A hanging arm of 60 mm square tube is welded under a round flange, 220 mm across and 10 mm thick, and the joint sees about 0.5 kNm of bending. A stiffener is wanted in the corner between flange and tube on each of the four faces: 160 pieces a year. On two of the faces, nuts with 24 mm washers sit under the flange on a 185 mm circle, 14 degrees to either side of the stiffener's middle plane. On a third face a 13.5 mm hole goes through the flange on the same circle, in the stiffener's middle plane. The parts are painted and used indoors.

The stiffener has to carry bending from the tube's walls out into the flange, so it is longer down the tube than along the flange. From the corner it runs 50 mm outward and 132 mm down.

It is 8 mm S355 plate, laser-cut and fillet-welded on both edges. The nuts' centres lie 92.5 × sin 14° = 22 mm from the middle plane and 92.5 × cos 14° = 90 mm from the arm's axis. From there to the nearest corner of the stiffener, 18 mm across and 10 mm inward, is 21 mm, so a 12 mm washer radius leaves almost 9 mm free. A much thicker plate would close that gap.

The lower end is a blunt edge, 24 mm wide and rising by 12, instead of a point. A feather edge would burn away in the weld. The same piece fits all four faces. The single hole in the flange begins 92.5 − 13.5 / 2 = 85.75 mm from the arm's axis. A flange edge of 62 mm would reach 92 mm, and on that face its last 6 mm would have nothing to be welded to. At 50 mm it ends 80 mm from the axis, which leaves almost 6 mm for the weld round its end. A square inner corner would meet the weld bead between tube and flange, and the plate couldn't seat on both edges, so the corner is cut off by 10 × 10 mm.

The part in build123d (millimetres):

```python
"""Neck gusset. The origin is on the arm's axis, 30 mm behind the corner and level with the flange's underside; x points outward and y up."""

from collections import namedtuple
from functools import cache
from build123d import *

Section = namedtuple("Section", "w h wall r")
DROP_TUBE = Section(60, 60, 5, 8)
NECK_T, NECK_TOP, NECK_FOOT, NECK_H, NECK_TOE = 8, 80, 54, 120, 12
NECK_CUT = 10  # clears the weld bead between tube and flange


@cache
def make_neck_gusset():
    face = DROP_TUBE.w / 2
    with BuildPart() as part:
        with BuildSketch():
            Polygon((face + NECK_CUT, 0), (face, -NECK_CUT), (face, -NECK_H - NECK_TOE), (NECK_FOOT, -NECK_H), (NECK_TOP, 0), align=None)
        extrude(amount=NECK_T)
    return part.part


result = make_neck_gusset()
```
